- Closes the top of a round robot vacuum against dust.
- Origin: robot's centre on the floor; z up, nose −y; mm.
- Chassis: rim radius 159.5 at z 70, but 148.9 behind the bumper; six 2.9 screws from below, seats at z 58 in 6.6 sockets, at (±62.5, −122.5), (±146.5, 17.7), (±111, 75.5).
- Bumper, front half: lip underside z 73.7, inner radius 150, slides 3.5 rearward.
- Bonded trim disc 286.4 x 2.5, top at z 79.
- Button 20 across at (0, −100), stopped at z 74; its board's top at z 68.2, two 2.2 screws from below, 34 apart in x.
- Bin enters from behind, top z 69.6; its latch tooth, 16 wide, reaches z 71.8 and pushes rearward at y 145.3.
- Five sensors at 0, ±34, ±60° from the nose, backs at radius 146.5, tops z 59: keep them down.
- Speaker 28 x 5, centre (−133, 60.5, 53.5): steady its top.
- 100,000 a year.

Apart from the trim and the bumper's lip, everything this cover touches lies below it, so I draw every boss, rib and fin straight down from one deck. It then comes out of a two-plate mould without slides. At 100,000 a year that points to injection-moulded ABS, which also takes the trim's adhesive and thread-forming screws.

The deck is 2.5 mm thick, from z 74 to 76.5, and the trim lies on it in a recess 287 across. Six bosses, 6.2 mm at the foot, reach 16 mm down and end in the 6.6 sockets, so they locate the shell as well as hold it.

In front the rim steps down to a ledge at z 73.3. That leaves about 0.4 mm under the bumper's lip, and the crown behind it clears the lip at full travel.

A rib at y 145.3 catches the latch tooth over 1.8 mm of height. The cut that bevels this rib's rear edge ends at x ±21, just past the rib: run on to x ±80, as the bevel of the bin's guide ribs does, it would notch the outer rim near x ±60, up to 1 mm high. Other ribs end at z 70, 0.4 above the bin, and keep its lid down. Lipped fins hold the sensors, and a fork straddles the speaker.

The model, in build123d:

```python
"""Top shell."""

from math import radians, tan
from build123d import *

SIDES = (1, -1)  # left, right
DRAFT = 0.6
WALL = 2
SEAM = 0.3  # round the trim disc
GATE_ROOM = 0.55  # between a gate and the next piece, for its vestige
PILOT = 1.7
BOSS = 4.4
BIG_PILOT = 2.3
BODY_R = 160
PART_Z = 26
SEAM_Z, DECK_Z, TOP_Z, FACEPLATE_T = 70, 74, 79, 2.5  # heights
SHOULDER = ((142, 2.5), (170, 13.5))  # the slanted line at which the rear wall begins
CASE_SCREWS = [(s * x, y) for x, y in ((62.5, -122.5), (146.5, 17.7), (111, 75.5)) for s in SIDES]
CASE_SCREW_Z = 56
CROWN_R, FACEPLATE_R, LEDGE_R, LEDGE_Z, SHOULDER_Z = 146.2, 143.2, 152.2, 73.3, 75.6
BUTTON, BUTTON_D, BUTTON_BOARD_Z, BUTTON_SCREW_X = (0, -100), 20, 66.6, 17
SPEAKER, SPEAKER_D, SPEAKER_H = (-130.5, 60.5, 53.5), 28, 5  # the middle of its inner face
EYE_ANGLES, EYE_R, EYE_Z = (0, 34, -34, 60, -60), 153, 51
CUP_W = 8
CUP_H = 6.5
BOARD_T = 1.6


def lean(height, draft=DRAFT):
    return height * tan(radians(draft))


ACROSS = Plane.YZ  # sketches in (y, z), drawn out along x


def polygon(points, r=0):
    face = Face(Wire.make_polygon(points))
    face = face if face.normal_at().Z > 0 else Face(Wire.make_polygon(points[::-1]))
    return face.fillet_2d(r, face.vertices()) if r else face


def rect(x0, x1, y0, y1, r=0):
    return polygon([(x0, y0), (x1, y0), (x1, y1), (x0, y1)], r)


def disc(at, d):
    return Face(Wire.make_circle(d / 2, Plane((at[0], at[1], 0))))


def discs(points, d):
    return [disc(at, d) for at in points]


def symmetric(points):
    """A half outline at +x, closed by its mirror image."""
    return points + [(-x, y) for x, y in points[::-1]]


def paired(shapes):
    return [*shapes, *(s.mirror(Plane.YZ) for s in shapes)]


def from_nose(angle, shape):
    return shape.rotate(Axis.Z, angle)


def prism(sketch, z0, z1, draft=DRAFT, on=Plane.XY):
    """The sketch drawn out from z0 to z1; it narrows on its way by the draft."""
    solids = []
    for face in sketch if isinstance(sketch, list) else sketch.faces():
        solid = Solid.extrude(face.translate((0, 0, z0)), (0, 0, z1 - z0))
        if draft:
            flanks = [f for f in solid.faces() if abs(f.normal_at().Z) < 0.5]
            solid = solid.draft(flanks, Plane((0, 0, z0), z_dir=(0, 0, z1 - z0)), draft)
        solids.append(solid.transform_shape(on.reverse_transform))
    return solids


def turned(profile, axis=Axis.Z):
    """A solid of revolution from (radius, z) points."""
    return Solid.revolve(Plane.XZ * polygon(profile), 360, axis)


def pad(sketch, z0, z1, draft=DRAFT, on=Plane.XY):
    add(prism(sketch, z0, z1, draft, on))


def pocket(sketch, z0, z1, draft=DRAFT, on=Plane.XY):
    cut(prism(sketch, z0, z1, draft, on))


def cut(solids):
    add(solids, mode=Mode.SUBTRACT)


def ahead_of(line, back=0):
    """All that lies ahead of a slanted line and its mirror image."""
    (x0, y0), (x1, y1) = line
    return polygon(symmetric([(x1, -180), (x1, y1 + back), (x0, y0 + back)]))


BUTTON_SCREWS = [(BUTTON[0] + s * BUTTON_SCREW_X, BUTTON[1]) for s in SIDES]
CATCH_Y = 145.3  # the rib that the bin's latch holds on

rim = BODY_R - lean(SEAM_Z - PART_Z)
with BuildPart() as shell:
    with BuildSketch(Plane.XZ) as section:
        Polygon((0, SEAM_Z), (rim, SEAM_Z), (rim - 0.1, SHOULDER_Z), (CROWN_R, SHOULDER_Z), (CROWN_R - 0.1, TOP_Z), (FACEPLATE_R + SEAM, TOP_Z),
                (FACEPLATE_R + SEAM, TOP_Z - FACEPLATE_T), (0, TOP_Z - FACEPLATE_T), align=None)
        fillet(section.vertices().filter_by(lambda v: v.X > rim - 1 and v.Y > SEAM_Z), 4)
        fillet(section.vertices().filter_by(lambda v: v.X > CROWN_R - 1 and v.Y > TOP_Z - 0.1), 1.8)
    revolve(axis=Axis.Z)
    # In front it steps down to the ledge on which the bumper's lip slides
    step = turned([(LEDGE_R + 0.05, SEAM_Z - 1), (LEDGE_R, LEDGE_Z), (CROWN_R + 0.1, LEDGE_Z), (CROWN_R + 0.05, TOP_Z), (175, TOP_Z), (175, SEAM_Z - 1)])
    cut(step & prism(ahead_of(SHOULDER, 0.5), TOP_Z + 1, SEAM_Z - 2)[0])
    room = turned([(0, SEAM_Z - 1), (rim - 2, SEAM_Z - 1), (rim - 2.1, 72), (rim - 3.7, SHOULDER_Z - WALL), (CROWN_R - 2.4, SHOULDER_Z - WALL), (CROWN_R - 2.8, DECK_Z), (0, DECK_Z)])
    cut(room - (ahead := prism(ahead_of(SHOULDER, 2.5), DECK_Z + 1, SEAM_Z - 2)[0]) + (ahead & prism(disc((0, 0), 2 * (CROWN_R - 1.9)), SEAM_Z - 1, DECK_Z)[0]))
    # Ribs that close the bay, guide the bin, keep its lid down and catch its latch
    ribs = [rect(-99, 99, 78, 79.4), rect(-20, 20, CATCH_Y, CATCH_Y + 1.8), *paired([rect(x, x + 1.2, 79, 130) for x in (47.4, 78)])]
    pad(ribs, SEAM_Z, DECK_Z + 0.5, -DRAFT)
    # Their rear edges are bevelled; the catch's bevel ends just past its rib, short of the rim
    for y, run, rise, reach in ((130, 8, 3, 80), (CATCH_Y + 1.8, 1, 1, 21)):
        pocket(polygon([(y - run, SEAM_Z), (y + 0.5, SEAM_Z), (y + 0.5, SEAM_Z + rise)]), -reach, reach, 0, ACROSS)
    # Fins with a lip keep the obstacle sensors in their notches, and a fork the speaker in its cradle
    for angle in EYE_ANGLES:
        back = CUP_H + 0.1 - EYE_R
        pad([from_nose(angle, rect(x - 0.6, x + 0.6, 0.5 - LEDGE_R, back + 1.4)) for x in (-6, 6)], EYE_Z + CUP_W + 0.05, SEAM_Z + 0.5, -DRAFT)
        pad([from_nose(angle, rect(x - 0.5, x + 0.5, back, back + 1.3)) for x in (-6, 6)], EYE_Z + CUP_W - 1.3, EYE_Z + CUP_W + 1, 0)
    x, y, z = SPEAKER
    pad(rect(x - SPEAKER_H - 1.8, x + 1.8, y - 0.7, y + 0.7), z + SPEAKER_D / 2 - 2.5, DECK_Z + 0.5, -DRAFT)
    pocket(rect(x - SPEAKER_H - 0.1, x + 0.3, y - 2, y + 2), z, z + SPEAKER_D / 2 + 0.15, 0)
    pad(discs(CASE_SCREWS, 6.2), CASE_SCREW_Z + WALL, DECK_Z + 0.5, -DRAFT)
    pad(discs(BUTTON_SCREWS, BOSS), BUTTON_BOARD_Z + BOARD_T, DECK_Z + 0.5, -DRAFT)
    pocket(discs(CASE_SCREWS, BIG_PILOT + 0.15), CASE_SCREW_Z, 72, 0.7)
    pocket(discs(BUTTON_SCREWS, PILOT), BUTTON_BOARD_Z, DECK_Z + 0.5, 0)
    pocket(disc(BUTTON, BUTTON_D + 0.4), DECK_Z - 1, TOP_Z, 0)
    # The faceplate's gate lies over this dimple
    pocket(disc((0, 0), 10), TOP_Z - FACEPLATE_T, TOP_Z - FACEPLATE_T - GATE_ROOM, 60)

result = shell.part
```
